This is the driven end of a roller brush on a cleaning robot: it joins the roller's tube to its bearing and belt pulley. Positions are in mm outward from the tube's end.
- Tube: aluminium, 38 mm outside, 35 mm raw bore. A 6 mm cross pin at -15 passes through tube and stub and drives the brush.
- Bearing: 20 mm bore, from 12.5 to 34.5, locked by its own set screw.
- Pulley: 12 mm bore with a 4 mm keyway, from 50 to 77. The belt's middle is at 59.5.
- Torque 4 N m, 8 at peak, at 300 rpm and either way; belt pull 420 N at peak.
- Constantly wet, with grit.
- Make 600 a year.

I turn it in one piece from 303 stainless, because water sits round the bearing all day. The plug in the tube is 34.7 mm across and 30 mm long. The 0.3 mm it leaves in the raw bore is for epoxy, and the 6 mm cross hole takes the pin that carries torque if the bond tires. A 25 mm hole, 27 mm deep, hollows the plug and saves weight where a 4.9 mm wall is plenty.

A 26 mm collar spaces the bearing off the tube. The seat is 19.96 mm, so the bearing slides on. It runs out to 50 mm, where its shoulder stops the pulley.

The belt pulls 36 mm outside the bearing's middle: 420 N makes 15 N m, or 19 MPa in the 20 mm section. The 11.96 mm end has a keyway 16 mm long and 2.5 mm deep. Even counting only the 9.5 mm left under it, 8 N m makes 48 MPa in shear.

The part in FreeCAD (millimetres):

```python
"""Drive stub. z points outward from the plug's inner end, so the tube's end lies at z = 30; STUB_X and CROSS_PIN_X count from the roller's middle."""

import FreeCAD as App
import Part
from FreeCAD import Vector

X = Vector(1, 0, 0)
Z = Vector(0, 0, 1)
LEAD_IN = 0.5
ROLLER_KEY = (4, 16, 96, 2.5)  # DIN 6885 A: w, length, at, depth; at: its middle along the shaft; depth: of the shaft's keyway
TUBE_D, TUBE_WALL, CROSS_PIN_D, CROSS_PIN_X, STUB_X = 38, 1.5, 6, 535, 520
STUB_HOLLOW = (25, 27)
DRIVE_STUB = [(TUBE_D - 2 * TUBE_WALL - 0.3, 30), (26, 42.5), (19.96, 80), (11.96, 107)]


def stepped(steps, lead=LEAD_IN):
    """(radius, z) along a row of (diameter, z at its end), with a lead-in chamfer on every outer corner."""
    points = [(steps[0][0] / 2 - lead, 0), (steps[0][0] / 2, lead)]
    for (d, z), (next_d, _) in zip(steps, steps[1:]):
        r, next_r, c = d / 2, next_d / 2, min(lead, (d - next_d) / 6)
        points += [(r, z - c), (r - c, z), (next_r, z)]
    d, z = steps[-1]
    return points + [(d / 2, z - lead), (d / 2 - lead, z)]


def section(outside):
    """Half the section of a round piece."""
    points = [(0, 0), *stepped(outside), (0, outside[-1][1]), (0, 0)]
    return Part.Face(Part.makePolygon([Vector(r, 0, z) for r, z in points]))


def drill(at, along, d, depth):
    r, tip = d / 2, 0.3 * d
    shank = Part.makeCylinder(r, depth - tip + 0.5, at - along * 0.5, along)
    return shank.fuse(Part.makeCone(r, 0, tip, at + along * (depth - tip), along))


def keyway(key, d):
    w, length, at, depth = key
    x, r = d / 2 - depth, w / 2
    low, high = at - length / 2 + r, at + length / 2 - r
    a, b = Vector(x, -r, low), Vector(x, -r, high)
    c, e = Vector(x, r, high), Vector(x, r, low)
    slot = Part.Wire([
        Part.LineSegment(a, b).toShape(),
        Part.Arc(b, Vector(x, 0, high + r), c).toShape(),
        Part.LineSegment(c, e).toShape(),
        Part.Arc(e, Vector(x, 0, low - r), a).toShape(),
    ])
    return Part.Face(slot).extrude(X * w)


stub = section(DRIVE_STUB).revolve(Vector(0, 0, 0), Z, 360)
stub = stub.cut(keyway(ROLLER_KEY, 12))
stub = stub.cut(drill(Vector(0, 0, 0), Z, *STUB_HOLLOW))
plug_d = DRIVE_STUB[0][0]
stub = stub.cut(drill(Vector(plug_d / 2, 0, CROSS_PIN_X - STUB_X), Vector(-1, 0, 0), CROSS_PIN_D, plug_d + 4))

result = stub
Part.show(result)
```
